Datum: the plate's centre.
- Carries the suction cups of a swinging head that lays six cards at a time, 2 x 3 at 118 x 80 mm pitch, each 106 x 68 mm.
- Each card needs two cups. Cups have M6 threaded stems and must be movable for other card layouts with a spanner.
- An air cylinder's end block, 19 x 52 mm, holds the plate by two M5 screws at (0, ±21).
- Two M6 stop bolts at (0, ±40) land between the cards and take the cylinder's full push of 240 N.
- Payload 1 kg. The head swings 155 degrees and stops twice a cycle, up to ten cycles a minute, so mass counts.
- The head moves between side walls 437 mm apart along y.
- Dry, indoors; 60 a year.

Cups that must move in two directions suggest rows of slots. I rout seven rows, 26 mm apart and 7 mm wide for the M6 stems. Cups in the rows at ±26 and ±78 mm put two on each card, and they slide along y to suit other layouts.

Each row is split into three slots with 14 mm bridges between them, so the plate stays stiff. The middle slot of the centre row is left out, which keeps solid material under the cylinder's block and round the stop bolts.

Phenolic laminate, 8 mm thick, weighs about half as much as aluminium of the same size and routs cleanly. The stop bolts push 120 N each, 19 mm from the cylinder's screws. Even if only the 45 mm between the nearest slots resists, less the screw hole, the stress is about 5.4 MPa. The outline is 196 x 280 mm with 8 mm corner radii.

The model, in build123d:

```python
"""Card plate."""

from build123d import *

BOTH = (-1, 1)
CUT = Mode.SUBTRACT
CLEAR = {3: 3.4, 4: 4.5, 5: 5.5, 6: 6.6, 8: 9, 10: 11, 12: 13.5, 20: 20.5}
PHENOLIC = 8
SLOT_W = 7
STACK_Y = 80
SLOT_PITCH = 26
STOP_BOLTS = [(0, s * STACK_Y / 2) for s in BOTH]
PLUNGE_BODY = (54, 21, 228)
CARD_PLATE = (196, 280)


def grid(a, b, x=0, y=0):
    """The corners of a rectangle a by b about (x, y); two points if a or b is 0."""
    return sorted({(x + i * a / 2, y + j * b / 2) for i in BOTH for j in BOTH})


def level(z):
    return Pos(0, 0, z)


def boss(face, d, length, spots=((0, 0),), mode=Mode.ADD):
    with BuildSketch(Plane(face)) as plan:
        with Locations(*spots):
            Circle(d / 2)
    extrude(plan.sketch, length, mode=mode)


def drill(face, d, depth, spots=((0, 0),)):
    boss(face, d, -depth, spots, CUT)


size = CARD_PLATE
rows = 7
screws = grid(0, PLUNGE_BODY[0] - 12)

step = (size[1] - 20) / 3
slots = [((i - (rows - 1) / 2) * SLOT_PITCH, j * step) for i in range(rows) for j in (-1, 0, 1)]
with BuildPart() as part:
    with BuildSketch():
        RectangleRounded(*size, 8)
        with Locations(*[(x, y) for x, y in slots if y or abs(x) > max(sx for sx, _ in screws) + 12]):
            SlotOverall(step - 14, SLOT_W, rotation=90, mode=CUT)
    extrude(amount=PHENOLIC)
    drill(level(PHENOLIC), CLEAR[5], PHENOLIC, screws)
    drill(level(PHENOLIC), CLEAR[6], PHENOLIC, STOP_BOLTS)

result = part.part
```
